Please design the flat chassis plate of a small indoor classroom car; 5,000 a year, and light. Datum: centre line x = 0, nose y = 0.

Tubes 6.5 mm across are taped underneath: one at y 20, and two at y 180 running outward from x = ±15. The axles lie 4 mm below the plate. Wheels, 40 mm across, come no nearer than x = ±46 in front and ±133.5 behind. Two drive bands at x = ±10 loop round y 180 at 15.5 mm radius and rise to pulleys at y 150, above the plate.

On top go motor feet, 24 by 34, at (±34.5, 150) or up to 3 mm forward to tighten a band, a controller, 31 by 46, at y 70.5, and a battery box, 70 by 49, at y 222 with 69 g of cells. A 50 g toy rides too.

Straps, 2.5 by 1, pass through beside the tubes (x ±27, rear also ±117), the motors (x ±33) and wire bundles at (104, 106), (−102, 99) and (103, 212).

The plate spans 160 mm between axles under light loads, so I want depth without weight. Fluted polypropylene sheet, 4 mm thick with 0.5 mm skins and ribs, gives about 63 g. Its flutes run fore and aft, along the span. Routing cuts the outline, slot and holes in one setting with no special tool.

The nose is 72 mm wide, which leaves 10 mm to the front wheels. Behind them the edge slopes out to the full 250 mm, passing the wheels' rear corners by just under 2 mm. That is the tightest place on the outline.

One slot, 40 by 60 mm, serves both bands. It ends at y 197, about 2 mm behind the bands at plate level, and its sides leave the last 5 mm of each rear tube in the open.

Each strap gets a pair of 4 mm holes, 22 in all. The front hole at each motor stands 3 mm further from the foot than the rear one, so a motor can be moved forward to tighten its band.

The model, in CadQuery:

```python
"""Deck."""

from math import cos, radians, sin
import cadquery as cq

SIDES = (1, -1)  # left, right
FRONT_Y, MOTOR_Y, REAR_Y = 20, 150, 180
DECK_L, DECK_W, SHEET, FLUTE_PITCH = 250, 250, 4, 3
SKIN = 0.5  # skins and ribs, thicker than in sign board
NOSE_W, NOSE_L, NOSE_CUT, SHOULDER_Y, TAIL_CUT = 72, 35, 10, 95, 40
SLOT_W, SLOT_L, SLOT_Y, SLOT_R = 40, 60, 167, 1.5  # round corners
TIE_HOLE = 4
FOOT_W = 34
FRONT_TIE_X, INNER_TIE_X, OUTER_TIE_X, STRAW_HOLE_Y = 27, 27, 117, 6.5
MOTOR_TIE_X, TAKE_UP = 33, 3  # a mount can be stuck down this much further forward, to tighten a band that has stretched
HOLE_OUT = 1.5
LEAD_D = 2.3
LEAD_PITCH = LEAD_D + 0.1
LEFT_TIE, RIGHT_TIE, TAIL_TIE = (104, 106, -118), (-102, 99, -68), (103, 212, -68)  # x, y and heading of each tied bundle
NARROW_SPAN, WIDE_SPAN = 3 * LEAD_PITCH, 4 * LEAD_PITCH  # between a lead tie's legs, for two and for three leads abreast
STRAW_TIES = [(side * x, y) for x, y in ((FRONT_TIE_X, FRONT_Y), (INNER_TIE_X, REAR_Y), (OUTER_TIE_X, REAR_Y)) for side in SIDES]
TIE_HOLES = [
    *[(x, y + way * STRAW_HOLE_Y) for x, y in STRAW_TIES for way in (1, -1)],
    *[(side * MOTOR_TIE_X, MOTOR_Y + y) for side in SIDES for y in (FOOT_W / 2 + HOLE_OUT, -FOOT_W / 2 - HOLE_OUT - TAKE_UP)],
    *[(x + way * (span / 2 + HOLE_OUT) * sin(radians(heading)), y - way * (span / 2 + HOLE_OUT) * cos(radians(heading)))
      for (x, y, heading), span in ((LEFT_TIE, WIDE_SPAN), (RIGHT_TIE, NARROW_SPAN), (TAIL_TIE, NARROW_SPAN)) for way in (1, -1)]]


def both_sides(half):
    return half + [(-x, y) for x, y in reversed(half)]


def deck_corners():
    return both_sides([(NOSE_W / 2 - NOSE_CUT, 0), (NOSE_W / 2, NOSE_CUT), (NOSE_W / 2, NOSE_L), (DECK_W / 2, SHOULDER_Y),
                       (DECK_W / 2, DECK_L - TAIL_CUT), (DECK_W / 2 - TAIL_CUT, DECK_L)])


def flute_count(width):
    return 2 * int(width / 2 / FLUTE_PITCH + 0.5) + 1


def flutes(width, length):
    """The hollows of the sheet."""
    return (
        cq.Workplane("XZ", origin=(0, 0, SHEET / 2))
        .rarray(FLUTE_PITCH, 1, flute_count(width), 1)
        .rect(FLUTE_PITCH - SKIN, SHEET - 2 * SKIN)
        .extrude(-length)
    )


slot = (
    cq.Workplane("XY", origin=(0, SLOT_Y, 0))
    .rect(SLOT_W, SLOT_L)
    .extrude(SHEET)
    .edges("|Z")
    .fillet(SLOT_R)
)

deck = (
    cq.Workplane("XY")
    .polyline(deck_corners())
    .close()
    .extrude(SHEET)
    .cut(slot)
    .pushPoints(TIE_HOLES)
    .circle(TIE_HOLE / 2)
    .cutBlind(SHEET)
    .cut(flutes(DECK_W, DECK_L))
)

result = deck
```
